The body of a three-pole terminal block, mounted on the plastic adapter of a 24 V cabinet fan. It holds three brass clamps apart and carries a cover.

z = 0 is the adapter's deck and z runs away from it; x is along the row, y toward the screwdriver.
- Adapter: two round sockets, 6 mm in diameter, at x = ±5.75, y = 3, with their floors at z = -5.5. They are 1.2 mm deep and stand out of the adapter, up to 8.2 mm across outside. From y = -9 toward +y the deck falls away as a cone, at 32°. Firm deck between the leads at x = ±5.75, y = -9.5.
- Clamps: 5 x 8 x 10 mm (x, y, z) at x = 0 and ±11.5, y = -1.5, from z = 6.5. Wire bore 3.2 mm at y = -2.8; two M2.5 screws each, turned from the +y side.
- Leads: come from the deck with 6 mm ferrules, insulation up to 2.3 mm.
- Cover: inside 30.6 x 20.1 mm, from z = 6.5 to 26.8. Its three funnels end at z = 16.6 and keep the clamps from sliding out. Two 2.9 mm screws run through it and through your part into the sockets.

Tightening pushes the block toward -y. 30,000 a year.

Each clamp must stay put while a screwdriver leans on it, and the poles must stay insulated. PA6 V0 is tough and flame rated, and the part is moulded in a straight pull.

A plate, 2.2 mm thick, ends at z = 6.5 and carries three sleeves. Each encloses its clamp with walls of 0.9 to 1 mm; the draft narrows the play from 0.15 mm a side at the mouth to 0.06 mm at the floor. A 3.2 mm slit on the +y side lets the clamp's screws through. Walls stand between the poles, 1.3 mm thick at the plate and 0.95 mm at the top.

Two round pillars carry the cover's screws. Below the plate they go on as feet, which narrow from 6 to 5.6 mm, into the adapter's sockets; above it they end at z = 26.8, where the cover rests on them. The screws' pull thus runs down the pillars.

The feet stand at y = 3, so a push toward -y would tip the block. Two heels at y = -9.5 stand on the deck and take it.

Under each pole the plate has a shallow bay and a funnel that narrows from 5.2 mm and guides the ferrule into the clamp.

CAD program (FreeCAD, mm):

```python
"""Terminal body."""

from math import radians, sqrt, tan
import FreeCAD as App
import Part
from FreeCAD import Vector

DRAFT = 1
DECK_R = 88.5
CONE_ANGLE = 32
TERMINAL_R = 97.5
POLE_PITCH = 11.5
COVER_W, COVER_H, COVER_BACK, COVER_WALL, PLATE_Z = 33, 22.5, 28, 1.2, 6.5
CLAMP_W, CLAMP_H, CLAMP_LENGTH, CLAMP_Y, WIRE_HOLE, WIRE_Y = 5, 8, 10, -1.5, 3.2, -2.8  # for wire of 0.5 to 2.5 mm2, bare or in ferrules
FUNNEL_D = 5.2
FOOT_R = 3
FOOT_Z = -5.5
TERMINAL_POLES = (-POLE_PITCH, 0, POLE_PITCH)
TERMINAL_SCREWS = [Vector(x, 3, 0) for x in (-POLE_PITCH / 2, POLE_PITCH / 2)]


def drafted_box(x, y, width, height, z, length, taper):
    """A block on a rectangle centred on (x, y) at z, that narrows along its length; a negative length runs forward."""
    wires = []
    for level, inset in ((z, 0), (z + length, abs(length) * tan(radians(taper)))):
        w, h = width / 2 - inset, height / 2 - inset
        wires.append(Part.makePolygon([
            Vector(x - w, y - h, level),
            Vector(x + w, y - h, level),
            Vector(x + w, y + h, level),
            Vector(x - w, y + h, level),
            Vector(x - w, y - h, level),
        ]))
    return Part.makeLoft(wires, True, True)


def column_outline(screw, z, inset):
    """The outline of a screw column and its partition, moved inwards, with round inner corners."""
    r, w = FOOT_R - 0.2, 1.3 / 2
    v = sqrt(r**2 - w**2)  # the partition's sides meet the column at (+-w, +-v)
    top = 2.2 + 15 / 2 - screw.y - inset
    bottom = 2.2 - 15 / 2 - screw.y + inset
    a = w - inset
    cx, cy = w * (1 - inset / r), v * (1 - inset / r)
    middle = Vector(-1 - w / r, -v / r, 0).normalize() * inset
    mx, my = w + middle.x, v + middle.y

    def line(*points):
        return Part.LineSegment(*(Vector(screw.x + x, screw.y + y, z) for x, y in points)).toShape()

    def arc(*points):
        return Part.Arc(*(Vector(screw.x + x, screw.y + y, z) for x, y in points)).toShape()

    return Part.Wire([
        line((-a, top), (a, top)),
        line((a, top), (a, v)),
        arc((a, v), (mx, my), (cx, cy)),
        arc((cx, cy), (r - inset, 0), (cx, -cy)),
        arc((cx, -cy), (mx, -my), (a, -v)),
        line((a, -v), (a, bottom)),
        line((a, bottom), (-a, bottom)),
        line((-a, bottom), (-a, -v)),
        arc((-a, -v), (-mx, -my), (-cx, -cy)),
        arc((-cx, -cy), (inset - r, 0), (-cx, cy)),
        arc((-cx, cy), (-mx, my), (-a, v)),
        line((-a, v), (-a, top)),
    ])


back, slope = COVER_BACK - COVER_WALL, tan(radians(CONE_ANGLE))

# the partitions run forward to the adapter's cone, clear of its sockets
partitions = [drafted_box(s.x, 2.7, 1.5, 16, PLATE_Z, -20, 0.5) for s in TERMINAL_SCREWS]
deck_y = DECK_R - TERMINAL_R
below = Part.Face(Part.makePolygon([
    Vector(-20, -20, -0.05 - slope * (-20 - deck_y)),
    Vector(-20, 20, -0.05 - slope * (20 - deck_y)),
    Vector(-20, 20, -30),
    Vector(-20, -20, -30),
    Vector(-20, -20, -0.05 - slope * (-20 - deck_y)),
])).extrude(Vector(40, 0, 0))
clearances = [
    Part.makeCone(FOOT_R + 1.4, FOOT_R + 1.2, 10, s + Vector(0, 0, FOOT_Z + 1.4 - 10))
    for s in TERMINAL_SCREWS
]
partitions = [p.cut(below).cut(c) for p, c in zip(partitions, clearances)]

# two heels stand on the deck and take the screwdriver's push
heels = [drafted_box(s.x, -9.5, 1.8, 2.4, PLATE_Z, -PLATE_Z, DRAFT) for s in TERMINAL_SCREWS]

body = drafted_box(0, 0, COVER_W - 1, COVER_H - 1, PLATE_Z, -2.2, DRAFT)
body = body.multiFuse(partitions + heels)

# a bay for each lead
for x in TERMINAL_POLES:
    body = body.cut(drafted_box(x, 0, POLE_PITCH - 4.5, COVER_H - 3.5, PLATE_Z - 2.2, 1, DRAFT))

columns = []
for s in TERMINAL_SCREWS:
    columns.append(Part.makeLoft([
        column_outline(s, PLATE_Z, 0.002),  # the inner corners' radius grows from next to nothing
        column_outline(s, back, (back - PLATE_Z) * tan(radians(0.5))),
    ], True, True))
feet = [
    Part.makeCone(
        FOOT_R - (PLATE_Z - FOOT_Z) * tan(radians(DRAFT)), FOOT_R, PLATE_Z - FOOT_Z, s + Vector(0, 0, FOOT_Z)
    )
    for s in TERMINAL_SCREWS
]

# a sleeve for each clamp, slit for its screws
sleeves = [
    drafted_box(x, CLAMP_Y, CLAMP_W + 2.2, CLAMP_H + 2.2, PLATE_Z, CLAMP_LENGTH, 0.5)
    for x in TERMINAL_POLES
]
body = body.multiFuse(columns + feet + sleeves)
for x in TERMINAL_POLES:
    clamp_z = PLATE_Z + CLAMP_LENGTH
    body = body.cut(drafted_box(x, CLAMP_Y, CLAMP_W + 0.3, CLAMP_H + 0.3, clamp_z, -CLAMP_LENGTH, 0.5))
    body = body.cut(drafted_box(x, CLAMP_Y + CLAMP_H / 2, 3.2, CLAMP_H, clamp_z, -CLAMP_LENGTH, 0.5))

for s in TERMINAL_SCREWS:
    body = body.cut(Part.makeCone(1.85, 1.55, back - FOOT_Z, s + Vector(0, 0, FOOT_Z)))

# a funnel leads each ferrule in, and clears the insulation
for x in TERMINAL_POLES:
    body = body.cut(Part.makeCylinder(WIRE_HOLE / 2 + 0.1, CLAMP_LENGTH, Vector(x, WIRE_Y, PLATE_Z - 2.2)))
    body = body.cut(Part.makeCone(FUNNEL_D / 2, WIRE_HOLE / 2, 0.7, Vector(x, WIRE_Y, PLATE_Z - 1.2)))

result = body.removeSplitter()
Part.show(result)
```
